We need 200 pins a year for the upper hinge of a dryer's door. The pin guides the door and also carries nitrogen from the fixed hinge block into the door, where it inflates a seal.

- Datum: the block's lower end face, with y up along the hinge.
- Block: a seat of 6.1 mm, 22.6 mm deep, ending in a drill point and a 3 mm gas hole.
- Door: its end face is at y -4. Below that is a seat of 6.1 mm, 21.6 mm deep, ending in a drill point and a 4.2 mm gas hole. 
- Both mouths are coned from 7 mm over 1.2 mm.
- Gas: nitrogen at up to 2.4 bar, without leaking at either end while the door swings 136 degrees.
- Side load: at most 14 N from the door's weight.
- The pin must leave the door about 1 mm of lift.

A hollow pin takes the gas across the moving joint with no hose to flex. It is cut from 6 mm ground bar, which already has the running surface, and is 48 mm long: 22 mm in each seat and 4 mm across the gap.

A groove 4 mm from each end takes an O-ring of 4.5 x 1 mm. The ring stands 6.5 mm across in a 6.1 mm seat, so its cord is squeezed by 0.2 mm, a fifth.

The bore is drilled from both ends, since one drill through 48 mm would wander. It is 3 mm wide from the block's end and 2.5 mm from the door's, so the two may meet 0.25 mm off centre without narrowing the way.

The thinnest wall, under the upper groove, is 0.75 mm. Even the full bending moment there, 14 N × 15 mm = 210 N·mm on 7.2 mm³, gives only 29 N/mm². Age-hardened 17-4PH leaves a margin for a door that is knocked.

The model, in FreeCAD:

```python
"""Upper hinge pin. Hollow; it is shut in between door and block, with an O-ring in each"""

import FreeCAD as App
import Part
from FreeCAD import Vector

BLOCK_GAP = (3, 4)
PIN_D = 6
PIN_IN = 22
PIN_BORES = (3, 2.5)
PIN_RING, PIN_GROOVE, PIN_RINGS_AT = (4.5, 1), 1.3, (4 - PIN_IN, BLOCK_GAP[1] + PIN_IN - 4)  # O-rings on the upper pin
Z = Vector(0, 0, 1)


def drill(d, depth, place, along):
    """A hole from its mouth."""
    return Part.makeCylinder(d / 2, depth, place, along)


def drilled(d, depth, place, along):
    """The same, ending in the drill's point."""
    point = Part.makeCone(d / 2, 0, 0.3 * d, place + along * depth, along)
    return drill(d, depth, place, along).fuse(point)


def ring_groove(d, bore, width, *heights):
    """Round z, about these heights."""
    ring = tube(d, bore, width)
    return [ring.translated(Vector(0, 0, z - width / 2)) for z in heights]


def hinge_pin():
    """z = 0 is the block's lower end face; z runs down into the door, against the brief's y."""
    return pin(PIN_D, 2 * PIN_IN + BLOCK_GAP[1], 0.6).translated(Vector(0, 0, -PIN_IN))


def tube(d, bore, length):
    return Part.makeCylinder(d / 2, length).cut(Part.makeCylinder(bore / 2, length))


def pin(d, length, edge):
    """From z = 0 up."""
    rod = Part.makeCylinder(d / 2, length)
    return rod.makeChamfer(edge, [e for e in rod.Edges if isinstance(e.Curve, Part.Circle)])


hollow = hinge_pin()
for groove in ring_groove(2 * PIN_D, PIN_RING[0], PIN_GROOVE, *PIN_RINGS_AT):
    hollow = hollow.cut(groove)
hollow = hollow.cut(drilled(PIN_BORES[0], PIN_IN + BLOCK_GAP[1] / 2, Vector(0, 0, -PIN_IN), Z))
hollow = hollow.cut(drill(PIN_BORES[1], 2 * PIN_IN + BLOCK_GAP[1] + 2, Vector(0, 0, -PIN_IN - 1), Z))

result = hollow.removeSplitter()
Part.show(result)
```
